A six-pole servo motor's rotor carries its magnets on three cores in a row, 90 mm long together, and 30,000 cores are needed a year. The shaft seat is 26.03 mm across, with one 6 mm key, 80 mm long, that stands 2.5 mm above the seat and serves all three. Each core carries six bonded magnet tiles, 54° wide, 30 mm long and 3 mm thick, with an inner radius of 26.2 mm. To smooth the torque against an 18-slot stator, each core's magnets must stand a third of a slot pitch further round than those of the core before. The motor peaks at 18 Nm, so a core passes on 6 Nm. It runs at 3,000 rpm, and the magnets' flux returns through the core.

A third of a 20° slot pitch is 6.67°. Three different cores would need three tools, so I give one core three keyways, at 0° and 126.67° either way. Each lies under a pole of the same sign, offset by one step, and the fitter uses a different keyway for each core.

That shape suits pressing and sintering: everything runs along the axis. The field is nearly steady under surface magnets, so solid sintered steel will do. The 13.2 mm between bore and magnets carries about 0.9 T.

The outside is 52.4 mm. Six ribs, 2.5 mm wide and 1.2 mm high, stand in the 2.7 mm gaps between tiles and place them for bonding. The bore is finished to 26 mm, 0.03 mm tight on the shaft, with a 0.5 mm lead-in. The keyways are 6.1 mm wide and 2.8 mm deep, so they clear the key's top. At peak the key pushes with 6 / 0.013 = 460 N.

The model, in FreeCAD:

```python
"""Rotor core."""

import FreeCAD as App
import Part
from FreeCAD import Vector

LEAD_IN = 0.5
SHEET = 0.5
SHEETS = 180
STACK_L = SHEETS * SHEET
SLOTS = 18
POLES = 6
SLOT_ANGLE = 360 / SLOTS
COIL_ANGLE = 360 / POLES
KEY_W = 6
CORE_SEAT_D = 26
KEYWAY_DEPTH = 2.8
CORE_D = 52.4
MAGNET_RINGS = 3
CORE_RIB_W, CORE_RIB_H = 2.5, 1.2  # between the magnets
MAGNET_L = STACK_L / MAGNET_RINGS
SKEW = SLOT_ANGLE / MAGNET_RINGS
CORE_TURNS = [(k - 1) * (2 * COIL_ANGLE + SKEW) for k in range(MAGNET_RINGS)]  # each core sits on another of its three keyways

ORIGIN = Vector(0, 0, 0)
AXIS = Vector(0, 0, 1)


def rounded_bar(x, length, width, radius):
    """A bar as tall as the core, from x outwards, with its upright edges rounded."""
    bar = Part.makeBox(length, width, MAGNET_L, Vector(x, -width / 2, 0))
    upright = [e for e in bar.Edges if e.BoundBox.ZLength > MAGNET_L / 2]
    return bar.makeFillet(radius, upright)


def core_outline():
    """Ribs stand between the magnets' seats."""
    disc = Part.makeCylinder(CORE_D / 2, MAGNET_L)
    rib = rounded_bar(CORE_D / 2 - CORE_RIB_H, 2 * CORE_RIB_H, CORE_RIB_W, 0.4)
    ribs = [rib.rotated(ORIGIN, AXIS, k * COIL_ANGLE) for k in range(POLES)]
    return disc.multiFuse(ribs).removeSplitter().rotated(ORIGIN, AXIS, COIL_ANGLE / 2)


def core_bore(d):
    """Three keyways, each under a north pole, and a third of a slot pitch further round than the last."""
    hole = Part.makeCylinder(d / 2, MAGNET_L)
    keyway = rounded_bar(0, CORE_SEAT_D / 2 + KEYWAY_DEPTH, KEY_W + 0.1, 0.25)
    keyways = [keyway.rotated(ORIGIN, AXIS, -turn) for turn in CORE_TURNS]
    return hole.multiFuse(keyways).removeSplitter()


bore = CORE_SEAT_D / 2
core = core_outline().cut(core_bore(CORE_SEAT_D))
core = core.cut(Part.makeCone(bore + LEAD_IN, bore - LEAD_IN, 2 * LEAD_IN))

result = core.removeSplitter()
Part.show(result)
```
